A solvent bottle cap needs a screw ring, 20,000 a year, that turns freely round a PTFE plug, stays on it and pulls it onto the glass with 450 N when closed by hand at up to 2.9 N m. Measured from the plug's thrust shoulder, which is 34 mm across, a groove 29.2 mm in diameter runs 2.9 mm up to a 30 mm ridge with a ramped top and a 29 mm head above; the bottle's rim ends 4.4 to 7.8 mm below the shoulder, its 38-430 thread (37.2 to 37.5 mm outside, core 35.1 mm, pitch 4.23 mm, one right-hand start) begins 7.5 mm under the rim and needs 1.5 turns engaged, and the glass widens 24 mm under the rim. The ring stays dry, may weigh 30 g and measure 55 mm across, and goes through a 121 °C autoclave, loosened.

Dry duty at 121 °C allows glass-filled polypropylene, and 20,000 a year pays for a mould with an unscrewing core. Aluminium would weigh about 35 g.

A 2.5 mm flange fits the 2.9 mm groove with 0.4 mm of end play. Its 29.5 mm bore clears the groove by 0.3 mm and catches the ridge by 0.25 mm a side. The bore widens to 30.3 mm underneath, so it rides over the ridge's ramp when pressed on. A 1 mm radius strengthens the corner where the flange meets the wall.

Below the flange the ring runs 24.5 mm down. That engages at least 1.8 turns and ends 20.1 mm below the rim at most. The 37.6 mm thread room starts with a 39 mm mouth to lead the neck in.

Outside, ten lobes on a 45.5 mm ring give grip and keep the moulding still while the core unscrews. They taper by 0.6° and their grooves are open at the top, so the cavity draws off.

The part in CadQuery (millimetres):

```python
"""Collar. Z = 0 is its open lower end; the plug's thrust shoulder bears on the flange's underside, at Z = 24.5."""

from math import atan2, cos, radians, sin, tan
import cadquery as cq

COLLAR_D = 45.5
COLLAR_H = 27
BAND_H = 4
DRAFT = 0.6
EDGE_R = 0.25
LOBES = 10
CREST_ANGLE = 12
CREST_R = 22.6  # this and the groove's radii are taken just above the band
GROOVE_EDGE_R = 21.8
GROOVE_FLOOR_R = 21.4
GROOVE_W = 2
FLANGE_T = 2.5
FLANGE_BORE = 29.5  # moulded to size
FLANGE_LAND = 1
FLANGE_LEAD_IN = 0.4
CEILING_R = 1
NECK_THREAD_D = 37.6
THREAD_MOUTH_D = 39
THREAD_START = 1.5
CEILING_Z = COLLAR_H - FLANGE_T

lean, grip_h = tan(radians(DRAFT)), COLLAR_H - BAND_H
flute = radians(180 / LOBES - CREST_ANGLE / 2)
crest_x, crest_y = CREST_R * sin(flute), CREST_R * cos(flute)
half_flute = [(GROOVE_W / 2, -GROOVE_FLOOR_R), (GROOVE_W / 2, -GROOVE_EDGE_R), (crest_x, -crest_y), (crest_x, -COLLAR_D / 2)]

# the flute's outline at the top, widened by the draft with its corners kept sharp
spread = grip_h * lean
flank = atan2(crest_y - GROOVE_EDGE_R, crest_x - GROOVE_W / 2)
flank_shift = spread * (1 / cos(flank) - tan(flank))
half_flute_top = [
    (GROOVE_W / 2 + spread, -GROOVE_FLOOR_R + spread),
    (GROOVE_W / 2 + spread, -GROOVE_EDGE_R + flank_shift),
    (crest_x + spread, -crest_y + flank_shift),
    (crest_x + spread, -COLLAR_D / 2 - spread),
]

# band and grip
collar = (
    cq.Workplane("XZ")
    .polyline([(0, 0), (COLLAR_D / 2, 0), (COLLAR_D / 2 - BAND_H * lean, BAND_H), (CREST_R, BAND_H),
               (CREST_R - grip_h * lean, COLLAR_H), (0, COLLAR_H)])
    .close()
    .revolve(360, (0, 0), (0, 1))
)

# flutes: between two crests, flanks fall to a narrow groove
flute_cutter = (
    cq.Workplane("XY", origin=(0, 0, BAND_H))
    .polyline([(-x, y) for x, y in half_flute] + half_flute[::-1])
    .close()
    .workplane(offset=grip_h)
    .polyline([(-x, y) for x, y in half_flute_top] + half_flute_top[::-1])
    .close()
    .loft(ruled=True)
    .val()
)
flutes = (
    cq.Workplane("XY")
    .polarArray(0, 0, 360, LOBES)
    .eachpoint(lambda loc: flute_cutter.moved(loc))
)
collar = collar.cut(flutes).faces(">Z").edges().fillet(EDGE_R)

# threaded room for the neck, and the flange with its lead-in for the plug's ridge
room = (
    cq.Workplane("XZ")
    .moveTo(0, 0)
    .lineTo(THREAD_MOUTH_D / 2, 0)
    .lineTo(NECK_THREAD_D / 2, THREAD_START)
    .lineTo(NECK_THREAD_D / 2, CEILING_Z - CEILING_R)
    .tangentArcPoint((-CEILING_R, CEILING_R))
    .lineTo(FLANGE_BORE / 2 + FLANGE_LEAD_IN, CEILING_Z)
    .lineTo(FLANGE_BORE / 2, COLLAR_H - FLANGE_LAND)
    .lineTo(FLANGE_BORE / 2, COLLAR_H)
    .lineTo(0, COLLAR_H)
    .close()
    .revolve(360, (0, 0), (0, 1))
)

result = collar.cut(room)
```
